This flat plate is the base of a small racing quadcopter and carries its arms, electronics and upper deck. Measure from the middle of the four motors, with x sideways and y toward the tail.

Four arms lie on it, each held by M3 screws at (±10.1, ±35.2) and (±18.8, ±26.2); these screws alone stop an arm from swivelling. Posts stand on M3 screws at (±15.5, −69) and (±9.6, 86). Boards mount on 30.5 mm square M3 and 20 mm square M2 patterns, centred at y = 0 and y = 61. The central M3 screws come from below and need threads in the plate. Two upright camera plates, 2.5 mm thick, each drop a 6 mm long tab in at (±10.85, −77.3).

At full thrust each arm brings 1.1 N m into its joint. Assembly lowers the plate over upright screws. 5,000 a year are needed, for outdoor use.

The plate ties every screw pattern together, so one flat routed piece holds them all true to each other. It is 2.5 mm phenolic laminate for proving cutting and fits; flight frames need carbon-epoxy of the same thickness.

The arm holes are 3.1 mm, because their play is what lets an arm swivel. The end post holes are 3.2 mm. All of these have a 0.3 mm lead-in underneath, where the screws enter.

The four central holes are reamed to 4.2 mm for press nuts and countersunk from below to 5.6 mm, so tightening a screw draws its nut in.

The camera slots are 2.6 × 6.2 mm, which gives the tabs 0.1 mm of play sideways and 0.2 mm lengthwise. Reliefs of 1.5 mm clear the cutter's radius from their corners.

The outline swells to about 49 mm at the arm screws and narrows to 34 mm in the middle. Windows take out weight between the screw patterns, but the plate stays solid under the arm roots.

CAD program (build123d, mm):

```python
"""Bottom plate."""

from build123d import *

PLATE_T = 2.5
EDGE_BREAK = 0.4
NOSE_POST = (15.5, -69)
TAIL_POST = (9.6, 86)
ARM_POST = (10.1, 35.2)
ARM_NUT = (18.8, 26.2)
STACK_PITCH = 30.5  # standard 30.5 x 30.5 M3 flight controller mount
MINI_STACK_PITCH = 20  # standard 20 x 20 M2 mount
REAR_STACK_Y = 61
M3_HOLE = 3.2
M3_CLOSE_HOLE = 3.1  # through this plate and the arm on it: the two screws keep the arm from swivelling
LEAD_IN = 0.3  # on the underside of the arm and post screw holes
M2_HOLE = 2.2
NUT_HOLE = 4.2  # reamed; the nut's serrations cut into it, and the screw draws the nut onto its flange
SINK_ANGLE = 90
SEAT_D = 5.6  # the countersinks stop short of the head's rim, which leaves a land between them and the plates' edges
CAMERA_GAP = 19.2  # standard 19 mm micro camera
CHEEK_X = (CAMERA_GAP + PLATE_T) / 2
TAB_SIDE_PLAY, TAB_END_PLAY = 0.1, 0.2
FOOT_TAB_Y = -77.3
FOOT_TAB_L = 6
TAB_CORNER_R = 1
RELIEF_D, RELIEF_INSET = 1.5, 0.5
BOTTOM_NOSE = [(0, -83.3, 20), (6.8, -82.1, 1.5), (9.3, -84.9, 2), (17.2, -79.3, 14), (19.1, -67, 2), (15.9, -64, 2), (16.8, -40.3, 3)]
BOTTOM_MIDDLE = [(24.7, -28, 2), (19.2, -17.5, 2), (19.2, -12.3, 2), (17, -10, 2), (17, 10, 2), (19.2, 12.3, 2), (19.2, 17.5, 2),
                 (24.7, 26.5, 2), (18.5, 41, 3), (18.4, 47, 2), (12.8, 52.6, 2)]
BOTTOM_TAIL = [(11.8, 69, 2), (19, 75.4, 2), (17.2, 79.6, 2), (13.6, 81.6, 2), (12.4, 89.7, 1.5), (7.4, 92.2, 1.2), (5, 88.4, 2),
               (0, 87.6, 15)]
NOSE_WINDOW = [(1.3, -70, 1), (9.6, -68.6, 1), (5.8, -78.2, 1.5), (1.4, -78.8, 1)]
STACK_WINDOW = [(1.4, 11.3, 1.2), (4.6, 8.9, 1.5), (10, 20.3, 1.5), (3.6, 24.6, 2)]
BOTTOM_WINDOWS = [
    NOSE_WINDOW,
    [(2.3, -56, 1), (10.6, -50.3, 1), (10.6, -63.2, 1), (2.3, -67.3, 1)],
    [(2.9, -37.2, 1), (9.7, -45.9, 1), (1.4, -51.2, 1)],
    [(x, -y, r) for x, y, r in STACK_WINDOW],
    STACK_WINDOW,
    [(1.5, 40.7, 1), (5.7, 43, 1), (7.1, 58, 1), (1.5, 55.4, 1)],
    [(1.9, 58.4, 1), (6.9, 60.8, 1), (6.1, 69.2, 1), (1.9, 66.8, 1)],
]
BOTTOM_CENTRE_WINDOWS = [[(0, -8.7, 1.5), (3, -6.6, 1.2), (3, 6.6, 1.2), (0, 8.7, 1.5)],
                         [(0, 69.2, 2), (5.6, 71.8, 1.5), (4.7, 83.3, 2), (0, 84.4, 6)]]
TIE_SLOT_X, TIE_SLOT_L, TIE_SLOT_W = 6.2, 9.5, 2.3


def both_sides(points):
    return [(side * x, y) for x, y in points for side in (1, -1)]


def four_corners(x, y):
    return both_sides([(x, y), (x, -y)])


def from_below(x, y, z):
    return Location((x, y, z), (180, 0, 0))


def mirrored(corners):
    return [(-x, y, r) for x, y, r in reversed(corners)]


def symmetric(half):
    """The whole outline from its +x half."""
    return half + [c for c in mirrored(half) if c[0]]


def pairs(windows):
    return [w for window in windows for w in (window, mirrored(window))]


def profile(corners):
    """The face of the polygon through the corners, each rounded to its radius."""
    with BuildSketch(mode=Mode.PRIVATE) as sketch:
        with BuildLine():
            FilletPolyline(*[c[:2] for c in corners], radius=[c[2] for c in corners], close=True)
        make_face()
    face = sketch.face()
    return face if face.normal_at().Z > 0 else -face


def both_rims(plate):
    levels = plate.edges().group_by(Axis.Z)
    return levels[0] + levels[-1]


def tab_slot(x, y, tab_length):
    """Corners of the slot that takes a camera plate's tab."""
    dx, dy = (PLATE_T + TAB_SIDE_PLAY) / 2, (tab_length + TAB_END_PLAY) / 2
    return [(x + i * dx, y + j * dy, TAB_CORNER_R) for i, j in ((1, 1), (-1, 1), (-1, -1), (1, -1))]


def dog_bones(outline):
    """Centres of the reliefs that clear the cutter's radius out of each square corner of a tab or slot."""
    centres = []
    for before, (x, y, r), after in zip(outline[-1:] + outline, outline, outline[1:] + outline):
        a, b = (Vector(c[0] - x, c[1] - y).normalized() for c in (before, after))
        if r == TAB_CORNER_R and abs(a.dot(b)) < 1e-6:
            centres.append((x + RELIEF_INSET * (a + b).X, y + RELIEF_INSET * (a + b).Y))
    return centres


def lead_in_holes(points, d):
    """Screw holes through a plate that lies on z = 0, chamfered on its underside."""
    with Locations([from_below(x, y, 0) for x, y in points]):
        CounterSinkHole(d / 2, d / 2 + LEAD_IN, counter_sink_angle=SINK_ANGLE)


NOSE_POSTS, TAIL_POSTS = both_sides([NOSE_POST]), both_sides([TAIL_POST])
ARM_POSTS, ARM_NUTS = four_corners(*ARM_POST), four_corners(*ARM_NUT)
STACK = four_corners(STACK_PITCH / 2, STACK_PITCH / 2)
REAR_STACK = [(x, y + REAR_STACK_Y) for x, y in STACK]
MINI_STACKS = [(x, y + centre) for centre in (0, REAR_STACK_Y) for x, y in four_corners(MINI_STACK_PITCH / 2, MINI_STACK_PITCH / 2)]
FOOT_SLOTS = [tab_slot(x, y, FOOT_TAB_L) for x, y in both_sides([(CHEEK_X, FOOT_TAB_Y)])]

with BuildPart() as plate:
    extrude(profile(symmetric(BOTTOM_NOSE + BOTTOM_MIDDLE + BOTTOM_TAIL)), PLATE_T)
    chamfer(both_rims(plate), EDGE_BREAK)
    windows = pairs(BOTTOM_WINDOWS) + [symmetric(w) for w in BOTTOM_CENTRE_WINDOWS] + FOOT_SLOTS
    extrude([profile(w) for w in windows], PLATE_T, mode=Mode.SUBTRACT)
    with BuildSketch():
        with Locations(both_sides([(TIE_SLOT_X, 0)])):
            SlotOverall(TIE_SLOT_L, TIE_SLOT_W, rotation=90)
        with Locations([p for slot in FOOT_SLOTS for p in dog_bones(slot)]):
            Circle(RELIEF_D / 2)
    extrude(amount=PLATE_T, mode=Mode.SUBTRACT)
    lead_in_holes(NOSE_POSTS + TAIL_POSTS, M3_HOLE)
    lead_in_holes(ARM_POSTS + ARM_NUTS, M3_CLOSE_HOLE)
    with Locations(REAR_STACK):
        Hole(M3_HOLE / 2)
    with Locations([from_below(x, y, 0) for x, y in STACK]):
        CounterSinkHole(NUT_HOLE / 2, SEAT_D / 2, counter_sink_angle=SINK_ANGLE)
    with Locations(MINI_STACKS):
        Hole(M2_HOLE / 2)

result = plate.part
```
